Below each pod of a bag-squeezing ventilator, a horn leads the cord from its spool to the bag. Datum: machine's middle, y outward, z up, x along the pod, mm.

- Frame tongue: 6 thick (x), y 80 to 100, down to z -54, with a 6 wide slot at y 88 for the cord. On both sides of the tongue the frame's lower edge lies at z -31.2.
- Pod floor: z -36 to -33.5, in two halves that close along x. Its opening is 28.4 (x) by 26.4, corner radius 9.2, at y = 91.
- The 1.5 cord comes down at y 88, up to 3 off the middle in x, and must turn on a ball-bearing sheave, 3 x 16 x 4, at (80, -82), on a pin 3 x 14.
- It leaves at (58.2, -81.6), rising 33 degrees toward the bag, through a ceramic eyelet with a 6 mm body.
- Cord tension: up to 85 N, 10 million pulls a year.
- Slack cord must not leave the sheave.
- Hands and bag touch the outside. 200 a year.

The horn has a curved passage, a pocket and a hook in one body, so I print it, solid, in PETG, standing on its neck. The metal tongue reaches almost 23 mm into it. Just below, the section is about 30 x 26 mm, and the line of the cord's pull toward the bag passes 40 mm from its middle: 85 N x 40 mm gives roughly 1.5 MPa across the layers.

The neck, 28 x 26 mm, fits the floor's opening with 0.2 mm a side. Tabs 35 mm long and 2 mm thick above the floor are caught when the pod's halves close, so no screw is needed. The cord also pushes the horn up, and its top then bears on the frame's lower edge, 0.1 mm above it, before its shoulder meets the floor, 0.2 mm away.

The sheave sits between two cheeks in a pocket 17 mm wide, 0.5 mm from its rim, too close for the cord to slip past. Small pads leave 4.2 mm for its 4 mm inner ring and keep the cheeks off the turning part. The pin's hole is reamed through both cheeks together. An 11 mm hook curls round the sheave and ends in the eyelet's seat.

The model, in build123d:

```python
"""Horn."""

from build123d import *

FLOOR_Z = -36
WALL = 2.5
PLAY = 0.2  # a side, between printed pieces
LEAD_IN = 0.5
SPINE_T = 6
CORD_D = 1.5
EYELET_D = 6
EYELET_BORE = 2.5
EYELET_L = 5
HORN_ROWS = ((FLOOR_Z - PLAY, 92, 18, 15), (-48, 90, 17, 14), (-60, 87, 14, 12), (-72, 83, 10.5, 9.5), (-81, 81, 8, 7.5), (-90, 80, 3.5, 4))
HOOK_D, HOOK_R, HOOK_FROM, TOE_RISE, TOE_L = 11, 11.5, 70, 33, 18.5  # it curls round the sheave
HORN_NECK_Y, HORN_NECK, HORN_NECK_R, HORN_TAB = 91, (28, 26), 9, (35, 16)
HORN_TOP = FLOOR_Z + WALL + PLAY + 2
TONGUE_Y, TONGUE_W, TONGUE_TIP = 90, 20, -54
FORK_Y, FORK_W = 88, 6  # the cord runs down a slot in the tongue
SHEAVE_Y, SHEAVE_Z, SHEAVE_D, SHEAVE_ROOT, SHEAVE_W, SHEAVE_RACE = 80, -82, 16, 12, 4, 5.2
SHEAVE_R = (SHEAVE_ROOT + CORD_D) / 2
SHEAVE_WAY = 135  # degrees from +y: the way into its pocket
CHEEK_TIP, CHEEK_TIP_D = (-9.5, -3), 7  # the cheeks run out on the toe
PIN_D = 3
PIN_L = 14
SHEAVE = Plane((0, SHEAVE_Y, SHEAVE_Z), (0, 1, 0), (1, 0, 0))
TOE = Plane(Pos(SHEAVE.origin) * Rot(90 - TOE_RISE, 0, 0) * Pos(0, -HOOK_R, TOE_L))
TOP = (Align.CENTER, Align.CENTER, Align.MAX)


def rod(plane, d, start, end):
    """A cylinder along a plane's normal."""
    return Solid.make_cylinder(d / 2, end - start, plane.offset(start))


with BuildPart() as tabs:
    with BuildSketch(Plane((0, HORN_NECK_Y, HORN_TOP))):
        RectangleRounded(*HORN_TAB, 3)
    extrude(amount=FLOOR_Z + WALL + PLAY - HORN_TOP)
    chamfer(tabs.edges().group_by(Axis.Z)[0], LEAD_IN)
with BuildPart() as horn:
    for z, y, across, along in HORN_ROWS:
        with BuildSketch(Plane((0, y, z), (0, 1, 0), (0, 0, 1))):
            Ellipse(max(across, along + 0.1), along)
    loft()
    with BuildLine(Plane.YZ) as hook:
        curl = CenterArc((SHEAVE_Y, SHEAVE_Z), HOOK_R, -90 - TOE_RISE, HOOK_FROM + 90 + TOE_RISE)
        Line((TOE.origin.Y, TOE.origin.Z), curl @ 0)
    with BuildSketch(TOE):
        Circle(HOOK_D / 2)
    sweep(path=hook.wire())
    fillet(horn.faces().filter_by(GeomType.PLANE).sort_by(Axis.Y)[0].edges(), 1.2)
    # The neck and its tabs are caught between the pod's halves
    with BuildSketch(Plane((0, HORN_NECK_Y, HORN_TOP))):
        RectangleRounded(*HORN_NECK, HORN_NECK_R)
    extrude(amount=HORN_ROWS[0][0] - HORN_TOP)
    add(tabs.part)
    # Slot for the spine's tongue, and the cord's way through its fork
    with Locations((0, TONGUE_Y, HORN_TOP)):
        Box(SPINE_T + 2 * PLAY, TONGUE_W + 2 * PLAY, HORN_TOP - TONGUE_TIP + LEAD_IN, align=TOP, mode=Mode.SUBTRACT)
    chamfer(horn.faces().sort_by(Axis.Z)[-1].inner_wires()[0].edges(), 0.8)
    with BuildSketch(Plane((0, FORK_Y, HORN_TOP))):
        RectangleRounded(10, FORK_W - 1, 1.5)
    with BuildSketch(Plane((0, SHEAVE_Y + SHEAVE_R, SHEAVE_Z + 2))):
        RectangleRounded(4, 3, 1.2)
    loft(mode=Mode.SUBTRACT)
    # The sheave's pocket opens toward the bag, between two cheeks; it lies too close to the rim for the cord to pass
    add([rod(SHEAVE, SHEAVE_D + 0.6, -SHEAVE_W, SHEAVE_W), rod(Plane(SHEAVE.location * Pos(*CHEEK_TIP)), CHEEK_TIP_D, -SHEAVE_W, SHEAVE_W)])
    with BuildSketch(SHEAVE):
        with Locations(Rot(0, 0, SHEAVE_WAY) * Pos(SHEAVE_D, 0)):
            SlotCenterToCenter(2 * SHEAVE_D, SHEAVE_D + 1)
    extrude(amount=SHEAVE_W / 2 + 0.6, both=True, mode=Mode.SUBTRACT)
    add([rod(SHEAVE, SHEAVE_RACE - PLAY, start, start + 1) for start in (SHEAVE_W / 2 + 0.1, -SHEAVE_W / 2 - 1.1)])
    add(rod(SHEAVE, PIN_D, -PIN_L, PIN_L), mode=Mode.SUBTRACT)
    seat = TOE.offset(-EYELET_L).origin
    way = SHEAVE.origin - (0, 0, SHEAVE_R) - seat
    add([rod(TOE, EYELET_D + PLAY, -EYELET_L, 0), rod(Plane(seat, z_dir=way), EYELET_BORE + 1.4, -1, way.length)], mode=Mode.SUBTRACT)

result = horn.part
```
